Motor-side half of a robot vacuum's wheel housing; 200,000 a year, V-0. Datum: motor axis, z = 0 at the joint with the case, positive toward it. Open side at y = -16.
- Motor: face z -4.6; can 27.7, 29 from 3 mm behind the face; pilot 10 x 2; M2.6 x 8 screws at y ±8.
- Wheel arm: ring bore 22.36, z -2.75 to 0.2, turns on the motor axis. Its lug (6.8 mm wide at the arm's underside, z 6, narrowing 1° a side down to z -2; radius 13 to 22) must stop at 79°, moving clockwise, with 0.44 J.
- Wheel: 88 diameter, z -10 to 5, axle at radius 70.5, -29° to 15°.
- Case rim: R15.5 about (-5.2, 17.2); R52 about (69, 19); straight back between, rising 16°.
- Case screws 3 x 10, seated at z 3.6: (-23.5, 11.5), (124.5, -5), (26.5, 54.7). Case sockets there, 1.2 deep: 5.44, 5.6 x 6.6, 6.1.
- Eight 1 mm wires need strain relief near (0, 42).

The cover has to hold the motor, carry the arm's ring and stop its lug, all on one axis. One moulding in V-0 ABS does this without stacking tolerances.

The motor sits in a 29.4 mm cup. Six crush ribs centre its 10 mm pilot without play, because the arm turns about the same axis. Outside the pilot stands a 22.2 mm journal, which gives the ring 0.16 mm of play.

The wheel well's floor lies 2.5 mm below the tyre. Walls are 2 mm at the joint. The inner walls have 3° of draft so that the core can run out through the open side, and no slide is needed.

The stop is a hollow block on a plinth tied to the cup. Its corners have 1.5 mm radii and its root 1 mm, since a sharp corner would concentrate the blow.

Three 5.4 mm spigots enter the case's sockets round the screws. A T-shaped tab takes the cable tie, and its 9 mm head keeps the tie on.

The part in FreeCAD (millimetres):

```python
"""Wheel cover. The joint with the case, z = 0 in the brief, lies at z = 42 here."""

import FreeCAD as App
import Part
from FreeCAD import Vector
from math import cos, radians, sin, tan

ARM_ANGLE = -29  # arm fully out, from the housing's rim
JOURNAL_D = 22.2
JOURNAL_TOP = 42.2
STOP_LUG_WIDTH = 6.8
STOP_REACH = 22.3
STOP_BLOCK, STOP_BLOCK_TOP, STOP_LEAD = (12, 14), 45.5, 0.8  # far corner of the block that the lug meets when the arm is out
STOP_CORNER_R, STOP_ROOT_R = 1.5, 1  # the block takes the blow of an arm that snaps out
STOP_PLINTH = [(13.6, 5), (13.6, 24), (0, 24), (-10, 10)]  # carries the cup's shoulder on round the block
WALL, DRAFT, RIB_DRAFT = 2, 1.5, 0.7
SHUT_OFF = 3  # draft of faces along whose edge the mould's halves shut on each other
SEAM = 42  # between case and cover
RIM_Y = -16  # the open side
PAST_RIM = -30
LEFT_X = -20.7
NOSE_R = 15.5
BACK_ANGLE = 16  # the straight back of the arch
TAIL, TAIL_R = (73, 24), 30.5  # round end of the case's hood; in this part it lies within the wheel well
RIGHT_X = TAIL[0] + TAIL_R
BACK = TAIL[1] * cos(radians(BACK_ANGLE)) - TAIL[0] * sin(radians(BACK_ANGLE)) + TAIL_R  # from the pivot
NOSE = (LEFT_X + NOSE_R, (BACK - NOSE_R + (LEFT_X + NOSE_R) * sin(radians(BACK_ANGLE))) / cos(radians(BACK_ANGLE)))
EDGE_R = 2.5
ARCH, ARCH_R = (69, 19), 52  # wheel well
WELL_FLOOR, MOTOR_FLOOR = 27.5, 34.7  # outer faces of the cover
CUP_D, CUP_BORE, CUP_FOOT, CUP_TOP = 33.2, 29.4, 30.7, 39
LUG_D = 8.8
LUG_SEAT = 45.6
LUG_STAND_OFF = 3.5
NOSE_LUG_D, NOSE_LUG_STAND_OFF = 8, 2.8  # leaves 9 mm clear round a chassis screw in the case
BACK_LUG_ANGLE = 140  # on the wheel well
LUGS = [  # place of each housing screw, and the way to its wall
    ((LEFT_X - NOSE_LUG_STAND_OFF, 11.5), 0),
    ((ARCH[0] + ARCH_R + LUG_STAND_OFF, -5), 180),
    ((ARCH[0] + (ARCH_R + LUG_STAND_OFF) * cos(radians(BACK_LUG_ANGLE)), ARCH[1] + (ARCH_R + LUG_STAND_OFF) * sin(radians(BACK_LUG_ANGLE))), BACK_LUG_ANGLE + 180),
]
LUG_SIZES = [(NOSE_LUG_D, NOSE_LUG_STAND_OFF), (LUG_D, LUG_STAND_OFF), (LUG_D, LUG_STAND_OFF)]
BOSS_D, BOSS_FOOT, SPIGOT_D, SPIGOT_HEIGHT = 6.2, 33.6, 5.4, 1.2
PILOT_D = 2.5
TAPPING_LENGTH = 10
BLEND_R = 0.5
CRUSH_RIBS, CRUSH_RIB_D, SEAT_PLAY = 6, 1.4, 0.3  # in the seat of the motor's pilot
TAB_THICKNESS, TAB_NECK, TAB_HEAD, TAB_Y = 2.6, 5, 9, (32, 43.5, 46.5)  # T-shaped tab behind the motor that the harness is tied to: root, shoulder and end
BOX_DRAFT = 1
BOX_FOOT = 48
LEVER_ANGLE = 108
MOTOR_FACE = 37.4
MOTOR_PILOT_D = 10
MOTOR_PILOT_LEAD = 0.6
MOTOR_SCREW_PITCH = 16
MOTOR_SCREW_HOLE = 3.1

ORIGIN, UP = Vector(0, 0, 0), Vector(0, 0, 1)


def edges_at(shape, level):
    """The edges that lie at a level."""
    return [e for e in shape.Edges if all(abs(v.Z - level) < 0.001 for v in e.Vertexes)]


def center_arc(center, radius, start, end):
    return Part.makeCircle(radius, Vector(center[0], center[1], 0), UP, start, end)


def outline(arcs, corners=()):
    """Joins arcs by straight lines, and the last one to the first by way of the corners."""
    edges = []
    for arc, following in zip(arcs, arcs[1:]):
        edges += [arc, Part.makeLine(arc.valueAt(arc.LastParameter), following.valueAt(following.FirstParameter))]
    last, first = arcs[-1], arcs[0]
    points = [last.valueAt(last.LastParameter)] + [Vector(x, y, 0) for x, y in corners] + [first.valueAt(first.FirstParameter)]
    return Part.Wire(edges + [last] + Part.makePolygon(points).Edges)


def polygon(corners, inset):
    """A plan by its corners, counterclockwise, with its sides moved inwards."""
    points = [Vector(x, y, 0) for x, y in corners]
    normals = []  # of the side that starts at each corner
    for k, point in enumerate(points):
        side = points[(k + 1) % len(points)] - point
        normals.append(Vector(-side.y / side.Length, side.x / side.Length, 0))
    moved = []
    for k, point in enumerate(points):
        before, after = normals[k - 1], normals[k]
        moved.append(point + (before + after) * (inset / (1 + before.dot(after))))
    return Part.makePolygon(moved + moved[:1])


def drafted(plan, start, end, draft=DRAFT):
    """Extrudes a plan, given as a function of its inset, from one level to another, narrowing on the way."""
    foot = plan(0).translated(Vector(0, 0, start))
    tip = plan(abs(end - start) * tan(radians(draft))).translated(Vector(0, 0, end))
    return Part.makeLoft([foot, tip], True, True)


def boss(at, diameter, start, end, draft=RIB_DRAFT):
    """A round boss that narrows from its root at start."""
    height = abs(end - start)
    base, way = Vector(at[0], at[1], start), Vector(0, 0, 1 if end > start else -1)
    if not draft:
        return Part.makeCylinder(diameter / 2, height, base, way)
    return Part.makeCone(diameter / 2, diameter / 2 - height * tan(radians(draft)), height, base, way)


def cored(at, diameter, mouth, floor, draft=0, lead_in=0):
    """The core of a hole, with a lead-in at its mouth."""
    core = boss(at, diameter, mouth, floor, draft)
    if lead_in:
        core = core.fuse(boss(at, diameter + 2 * lead_in, mouth, mouth + (1.5 if floor > mouth else -1.5) * lead_in, 45))
    return core


def pilot(at, diameter, root, tip, lead_in=0.4):
    """A parallel pin or journal with a lead-in at its tip."""
    shoulder = tip - lead_in if tip > root else tip + lead_in
    return boss(at, diameter, root, shoulder, 0).fuse(boss(at, diameter, shoulder, tip, 45))


def ribbed_seat(diameter, mouth, floor, lead_in):
    """The core of a drafted seat with parallel crush ribs, whose crests lie on the diameter; they take up the moulding's scatter."""
    core = cored((0, 0), diameter + SEAT_PLAY, mouth, floor, RIB_DRAFT)
    rib = boss(((diameter + CRUSH_RIB_D) / 2, 0), CRUSH_RIB_D, mouth, floor, 0)
    core = core.cut([rib.rotated(ORIGIN, UP, k * 360 / CRUSH_RIBS) for k in range(CRUSH_RIBS)])
    return core.fuse(cored((0, 0), diameter + SEAT_PLAY + 0.4 * lead_in, mouth, mouth + (lead_in if floor > mouth else -lead_in), 25))


def patch(x0, y0, x1, y1, radius, inset):
    """A rectangular plan by its corners, which are rounded."""
    left, right, low, high = x0 + radius, x1 - radius, y0 + radius, y1 - radius
    centers = [(right, high), (left, high), (left, low), (right, low)]
    return outline([center_arc(center, radius - inset, 90 * k, 90 * (k + 1)) for k, center in enumerate(centers)])


def lug_plan(width, stand_off, inset):
    """A D-shaped plan that ties a screw boss to its wall."""
    reach = stand_off + WALL * 0.8 - inset
    half = width / 2 - inset
    return outline([center_arc((0, 0), half, 90, 270)], [(reach, -half), (reach, half)])


def hood_plan(inset):
    tail = center_arc(TAIL, TAIL_R - inset, 0, 90 + BACK_ANGLE)
    nose = center_arc(NOSE, NOSE_R - inset, 90 + BACK_ANGLE, 180)
    return outline([tail, nose], [(LEFT_X + inset, PAST_RIM), (RIGHT_X - inset, PAST_RIM)])


def well_plan(inset):
    radius = ARCH_R - inset
    return outline([center_arc(ARCH, radius, 0, 180)], [(ARCH[0] - radius, PAST_RIM), (ARCH[0] + radius, PAST_RIM)])


def well_body(inset, draft=DRAFT):
    """The wheel well from the seam to its floor."""
    floor = WELL_FLOOR + inset
    body = drafted(lambda narrowing: well_plan(inset + narrowing), SEAM, floor, draft)
    return body.makeFillet(EDGE_R - inset, [e for e in edges_at(body, floor) if e.CenterOfMass.y > RIM_Y])


def cover_body(inset):
    draft = SHUT_OFF if inset else DRAFT  # the core runs out through the open side along the inner faces
    floor = MOTOR_FLOOR + inset
    hood = drafted(lambda narrowing: hood_plan(inset + narrowing), SEAM, floor, draft)
    hood = hood.makeFillet(EDGE_R - inset, [e for e in edges_at(hood, floor) if e.CenterOfMass.y > RIM_Y])
    return hood.fuse(well_body(inset, draft)).removeSplitter()


def past_rim():
    """All that lies beyond the open side, which is drafted away from the seam."""
    box = Part.makeBox(200, 40, 40, Vector(-50, -40, -20))
    return box.rotated(ORIGIN, Vector(1, 0, 0), RIB_DRAFT).translated(Vector(0, RIM_Y, SEAM))


def stop_block(inset):
    """The block that stops the arm when it is out, on a plinth that ties it to cup and floor; inset = WALL is their hollow, cored from outside."""
    face = STOP_LUG_WIDTH / 2 - (BOX_FOOT - MOTOR_FLOOR) * tan(radians(BOX_DRAFT))
    plinth = drafted(lambda narrowing: polygon(STOP_PLINTH, inset + narrowing), MOTOR_FLOOR, CUP_TOP - inset)
    plinth = plinth.cut(boss((0, 0), CUP_D - 4 * (WALL - inset), MOTOR_FLOOR, CUP_TOP - inset, -DRAFT))
    block = drafted(
        lambda narrowing: patch(face + inset, STOP_BLOCK[1] + inset, STOP_BLOCK[0] - inset, STOP_REACH - inset, STOP_CORNER_R - inset / 2, narrowing),
        MOTOR_FLOOR, STOP_BLOCK_TOP - inset, BOX_DRAFT,
    )
    block = plinth.fuse(block).removeSplitter().Solids[0]
    if not inset:
        root = [
            e for e in edges_at(block, CUP_TOP)
            if face < e.CenterOfMass.x < STOP_BLOCK[0] and STOP_BLOCK[1] < e.CenterOfMass.y < STOP_REACH
        ]
        block = block.makeFillet(STOP_ROOT_R, root)
        block = block.makeChamfer(STOP_LEAD, edges_at(block, STOP_BLOCK_TOP))
    return block.rotated(ORIGIN, UP, ARM_ANGLE + LEVER_ANGLE - 90)


def harness_tab():
    """The tab that takes a pull on the harness; its head keeps the tie on."""
    root, shoulder, end = TAB_Y
    half = TAB_NECK / 2
    neck = [(-half, root), (half, root), (half, end - 1), (-half, end - 1)]  # ends within the head
    tab = drafted(lambda narrowing: polygon(neck, narrowing), SEAM, SEAM - TAB_THICKNESS)
    head = drafted(lambda narrowing: patch(-TAB_HEAD / 2, shoulder, TAB_HEAD / 2, end, 1, narrowing), SEAM, SEAM - TAB_THICKNESS)
    return tab.fuse(head).removeSplitter()


def motor_coring():
    """The hollow of the journal round the motor's pilot, on both sides of the screws."""
    top = JOURNAL_TOP - WALL
    ring = boss((0, 0), JOURNAL_D - 2 * 1.7, MOTOR_FACE, top)
    ring = ring.cut(boss((0, 0), MOTOR_PILOT_D + 2 * 1.6, MOTOR_FACE, top, -RIB_DRAFT))
    ring = ring.rotated(ORIGIN, UP, 90)  # seam lines within the web
    x, y = BOSS_D / 2, JOURNAL_D / 2
    web = drafted(lambda narrowing: polygon([(-x, -y), (x, -y), (x, y), (-x, y)], narrowing), MOTOR_FACE, top, -RIB_DRAFT)
    return ring.cut(web)


def make_wheel_cover():
    motor_screws = [(0, way * MOTOR_SCREW_PITCH / 2) for way in (1, -1)]

    cup = boss((0, 0), CUP_D, MOTOR_FLOOR + WALL, CUP_TOP)
    cup = cup.makeFillet(BLEND_R, edges_at(cup, CUP_TOP))
    cup = cup.fuse(boss((0, 0), CUP_D, MOTOR_FLOOR + WALL, CUP_FOOT))
    cup = cup.rotated(ORIGIN, UP, 60)  # seam line within the stop's plinth

    lugs = []
    for (at, angle), (_, stand_off) in zip(LUGS, LUG_SIZES):
        lug = drafted(lambda narrowing: lug_plan(BOSS_D, stand_off, narrowing), SEAM, BOSS_FOOT, RIB_DRAFT)
        lugs.append(lug.rotated(ORIGIN, UP, angle).translated(Vector(at[0], at[1], 0)))

    cover = cover_body(0).fuse(lugs + [harness_tab()]).removeSplitter()
    cover = cover.cut(cover_body(WALL))
    cover = cover.fuse(stop_block(0)).removeSplitter()
    cover = cover.cut(stop_block(WALL))
    cover = cover.cut(past_rim())

    pins = [pilot((0, 0), JOURNAL_D, CUP_TOP, JOURNAL_TOP, 0.5)]
    pins += [pilot(at, SPIGOT_D, SEAM, SEAM + SPIGOT_HEIGHT, 0.3) for at, _ in LUGS]
    cover = cover.fuse(cup).fuse(pins).removeSplitter()

    cover = cover.cut(cored((0, 0), CUP_BORE, CUP_FOOT, MOTOR_FACE, RIB_DRAFT, 0.4))
    cover = cover.cut(motor_coring())
    cover = cover.cut(ribbed_seat(MOTOR_PILOT_D, MOTOR_FACE, JOURNAL_TOP, MOTOR_PILOT_LEAD))  # centres the 360-size motor's pilot without play
    for at in motor_screws:
        cover = cover.cut(cored(at, MOTOR_SCREW_HOLE, MOTOR_FACE, JOURNAL_TOP, DRAFT))
    for at, _ in LUGS:
        cover = cover.cut(cored(at, PILOT_D, SEAM + SPIGOT_HEIGHT, LUG_SEAT - TAPPING_LENGTH - 0.7, RIB_DRAFT, 0.3))
    return cover.removeSplitter()


result = make_wheel_cover()
Part.show(result)
```
